A toy astronaut wears a silver control panel with two air hoses that rise toward the collar. This piece also has to cover a tooling window in the chest.

Datum: the floor midway between the soles, on the plane where the body's front and rear shells part; y points back, z up. The chest is an upright oval barrel. Its half width falls from 18.1 mm at z 14.7 to 16.4 mm at z 27.5, where the collar begins, and its flank bows out 0.3 mm between these heights. The collar swells in an arc to 19.1 mm at z 30.75 and back to 16.4 mm at z 34. The front depth of both is 0.9 of the half width, measured from y = 0.2. The window is 14.8 wide and 8.9 high, centred at z 20.55, with rounded corners, in a wall 0.85 mm thick. Its upper corners may be used to locate the piece.

It sees knocks and fingers only. The toy flies, so keep it light. Yearly need: 200,000.

The panel is 18.2 × 12 mm, which covers the window on every side. It is injection moulded in ABS and vacuum metallised, with the glued faces left bare.

Its back is trimmed to the chest's own curve with a 0.03 mm bond line, so it closes without a visible gap. Behind the face it is hollow, with a 0.9 mm wall that also follows the 6.8 mm dome. A solid block would be heavier, and its sink marks would show in the silver.

Two 1.5 mm pegs, 13.2 mm apart, drop into the window's upper corners and set the panel's place and angle, so the chest needs no extra holes. The border stands 0.3 mm above the field, which carries two bars and a stud. Five rounded beads on each side, shrinking upward, form the hoses in the same shot.

Each bead is cored from the back to a 0.9 mm wall. Solid beads would be about 3 mm thick, over three times the panel's wall, and would leave sink marks. So would round 1.5 mm pegs, which stand straight behind the 0.9 mm silver field. Each peg is therefore a cross of 0.5 mm ribs, still 1.5 mm across, with round ends that fit the window's rounded corners.

The model, in FreeCAD:

```python
"""Chest panel."""

import math

import FreeCAD as App
import Part
from FreeCAD import Vector

FRONT, BACK = Vector(0, -1, 0), Vector(0, 1, 0)  # the shells part on y = 0
LEFT, RIGHT = -1, 1  # as seen from the front
SIDES = (LEFT, RIGHT)
PANEL_WALL = 0.9
SEAT_GAP = 0.03  # bond line behind the panel and its hoses
TRUNK_DEPTH = 0.9
COLLAR_R, COLLAR_Z = 19.1, (27.5, 34)
CHEST_R, WAIST_R = 16.4, 18.1
BELT_R, BELT_Z = 19.3, (10.8, 14.7)
PANEL_Z, PANEL_W, PANEL_H, PANEL_CORNER, PANEL_Y = 21, 18.2, 12, 3, -17.8
PANEL_BORDER = 0.8
DOME_AT, DOME_D, DOME_H = (-3.6, -0.3), 6.8, 1.9
STUD_AT, STUD_D = (0.5, 3.7), 2.2
BAR_X, BAR_Z, BAR_L, BAR_W = 4.2, (1.5, -2.2), 7.4, 1.7
HOSE_BEADS = [(9.5, -14, 20.4, 2.3), (11, -12.9, 22.2, 2.2), (12.1, -11.7, 24.2, 2), (12.7, -10.8, 26.1, 1.85), (12.9, -10.3, 27.6, 1.65)]  # x, y, z, radius
PANEL_PEG_X = 6.6
PANEL_PEG_Z = 24.2
PANEL_PEG_D = 1.5
PANEL_PEG_RIB = 0.5  # thin beside the panel's wall, against sink marks in the silver


def line(start, end):
    return Part.LineSegment(start, end).toShape()


def arc(start, middle, end):
    return Part.Arc(start, middle, end).toShape()


def sagitta_arc(start, end, sagitta):
    """An arc in the YZ plane; a negative sagitta bulges to the right of the way from start to end."""
    way = end - start
    left = Vector(0, -way.z, way.y).normalize()
    return arc(start, (start + end) * 0.5 + left * sagitta, end)


def round_front(shape, y, radius):
    """Fillet the edges of the front end, which lies at y."""
    return shape.makeFillet(radius, [e for e in shape.Edges if abs(e.CenterOfMass.y - y) < 0.01])


def rounded_rectangle(width, height, corner, y):
    """A wire around the panel's centre, parallel to the XZ plane."""
    x, z = width / 2 - corner, height / 2 - corner
    arcs = []
    for cx, cz, start in ((x, z, 0), (-x, z, 90), (-x, -z, 180), (x, -z, 270)):
        angles = [math.radians(start + turn) for turn in (0, 45, 90)]
        arcs.append([Vector(cx + corner * math.cos(a), y, PANEL_Z + cz + corner * math.sin(a)) for a in angles])
    edges = []
    for i, points in enumerate(arcs):
        edges.append(arc(*points))
        edges.append(line(points[2], arcs[(i + 1) % 4][0]))
    return Part.Wire(edges)


def rounded_block(width, height, corner, y, depth, taper):
    """A rounded rectangle at y that widens by the taper angle up to y + depth."""
    grow = abs(depth) * math.tan(math.radians(taper))
    near = rounded_rectangle(width, height, corner, y)
    far = rounded_rectangle(width + 2 * grow, height + 2 * grow, corner + grow, y + depth)
    return Part.makeLoft([near, far], True, True)


def oval_body(outline, radius, depth, inset):
    """Half an outline turned about z and flattened from front to back, with an even wall."""
    body = outline.revolve(Vector(0, 0, 0), Vector(0, 0, 1), 360)
    flatten = App.Matrix()
    flatten.A22 = (depth * radius - inset) / (radius - inset)
    flatten.A24 = 0.2  # just past the seam, which gives the flanks draft
    return body.transformGeometry(flatten)


def trunk(inset=0):
    """Belt, chest and collar."""
    belt, belt_low, belt_high = BELT_R - inset, BELT_Z[0] + inset, BELT_Z[1] - 0.8 * inset
    waist, chest, collar_low, collar_high = WAIST_R - inset, CHEST_R - 1.2 * inset, COLLAR_Z[0] + inset, COLLAR_Z[1] - inset
    edge = 1.1 - 0.7 * inset
    top = Vector(0, chest, collar_high)
    belt_bottom = Vector(0, belt - edge, belt_low)
    belt_from, belt_to = Vector(0, belt, belt_low + edge), Vector(0, belt, belt_high - edge)
    chest_from, chest_to = Vector(0, waist, belt_high), Vector(0, chest, collar_low)
    edges = Part.makePolygon([top, Vector(0, 0, collar_high + 4), Vector(0, 0, belt_low - 2), belt_bottom]).Edges
    edges += [
        sagitta_arc(belt_bottom, belt_from, -0.22 * edge),
        line(belt_from, belt_to),
        sagitta_arc(belt_to, chest_from, -0.22 * edge),
        sagitta_arc(chest_from, chest_to, -0.3),
        arc(chest_to, Vector(0, COLLAR_R - inset, (collar_low + collar_high) / 2), top),
    ]
    return oval_body(Part.Face(Part.Wire(edges)), WAIST_R, TRUNK_DEPTH, inset)


def dome(inset=0):
    radius = (DOME_D**2 / 4 + DOME_H**2) / (2 * DOME_H)
    centre = Vector(DOME_AT[0], PANEL_Y - DOME_H + radius, PANEL_Z + DOME_AT[1])
    base = centre.y - (PANEL_Y + inset + 0.1)  # from the centre to the flat side
    latitude = math.degrees(math.asin(base / (radius - inset)))
    return Part.makeSphere(radius - inset, centre, FRONT, latitude, 90, 360)


def panel_hollow():
    """The room behind the chest panel's face and dome."""
    room = rounded_block(PANEL_W - 2 * PANEL_WALL, PANEL_H - 2 * PANEL_WALL, PANEL_CORNER - PANEL_WALL, PANEL_Y + PANEL_WALL, 8, 1)
    return room.fuse(dome(PANEL_WALL))


def bar(z):
    """The slot-shaped face of a button."""
    centre = Vector(BAR_X, PANEL_Y, PANEL_Z + z)
    x, r = (BAR_L - BAR_W) / 2, BAR_W / 2
    a, b = centre + Vector(-x, 0, -r), centre + Vector(x, 0, -r)
    c, d = centre + Vector(x, 0, r), centre + Vector(-x, 0, r)
    right, left = centre + Vector(BAR_L / 2, 0, 0), centre - Vector(BAR_L / 2, 0, 0)
    return Part.Face(Part.Wire([line(a, b), arc(b, right, c), line(c, d), arc(d, left, a)]))


def hose_beads(inset=0):
    beads = []
    for x, y, z, radius in HOSE_BEADS:
        front = y - radius + inset
        bead = Part.makeCylinder(radius - inset, 2 * radius + 4, Vector(x, front, z), BACK)
        beads.append(round_front(bead, front, radius - inset - 0.02))
    return beads


def peg_rib(x, z, width, height):
    """A rib that runs back from the panel and narrows on all sides."""
    wires = []
    for depth in (0, 5):
        shrink = depth * math.tan(math.radians(0.6))
        w, h, y = width / 2 - shrink, height / 2 - shrink, PANEL_Y + depth
        corners = [Vector(x + sx * w, y, z + sz * h) for sx, sz in ((-1, -1), (1, -1), (1, 1), (-1, 1))]
        wires.append(Part.makePolygon(corners + corners[:1]))
    return Part.makeLoft(wires, True, True)


panel = rounded_block(PANEL_W, PANEL_H, PANEL_CORNER, PANEL_Y - 0.3, 8, 1)
panel = round_front(panel, PANEL_Y - 0.3, 0.4)
panel = panel.cut(rounded_block(PANEL_W - 2 * PANEL_BORDER - 0.4, PANEL_H - 2 * PANEL_BORDER - 0.4, PANEL_CORNER - PANEL_BORDER - 0.2, PANEL_Y, -0.4, 35))

buttons = [bar(z).extrude(FRONT * 0.7) for z in BAR_Z]
buttons.append(Part.makeCylinder(STUD_D / 2, 0.7, Vector(STUD_AT[0], PANEL_Y, PANEL_Z + STUD_AT[1]), FRONT))
buttons = [round_front(button, PANEL_Y - 0.7, 0.6) for button in buttons]
panel = panel.multiFuse([dome()] + buttons).removeSplitter()

# the two ribbed hoses: first the beads, then their cores, which leave the panel's wall
beads = hose_beads()
hose = beads[0].multiFuse(beads[1:]).removeSplitter()
for core in hose_beads(PANEL_WALL):
    hose = hose.cut(core)
panel = panel.multiFuse([hose, hose.mirror(Vector(0, 0, 0), Vector(1, 0, 0))]).removeSplitter()

panel = panel.cut(panel_hollow())
panel = panel.cut(trunk(-SEAT_GAP))

# the two pegs, each a cross of ribs with round ends
pegs = []
for x, z in [(side * PANEL_PEG_X, PANEL_PEG_Z) for side in SIDES]:
    cross = peg_rib(x, z, 2, PANEL_PEG_RIB).fuse(peg_rib(x, z, PANEL_PEG_RIB, 2)).removeSplitter()
    base = Vector(x, PANEL_Y + 0.2, z)
    cone = Part.makeCone(PANEL_PEG_D / 2 + 0.03, PANEL_PEG_D / 2 - 0.03, 4.6, base, BACK)
    cone.rotate(base, BACK, 45)  # keeps the cone's seam between the ribs
    pegs.append(cross.common(cone))
panel = panel.multiFuse(pegs).removeSplitter()

result = panel
Part.show(result)
```
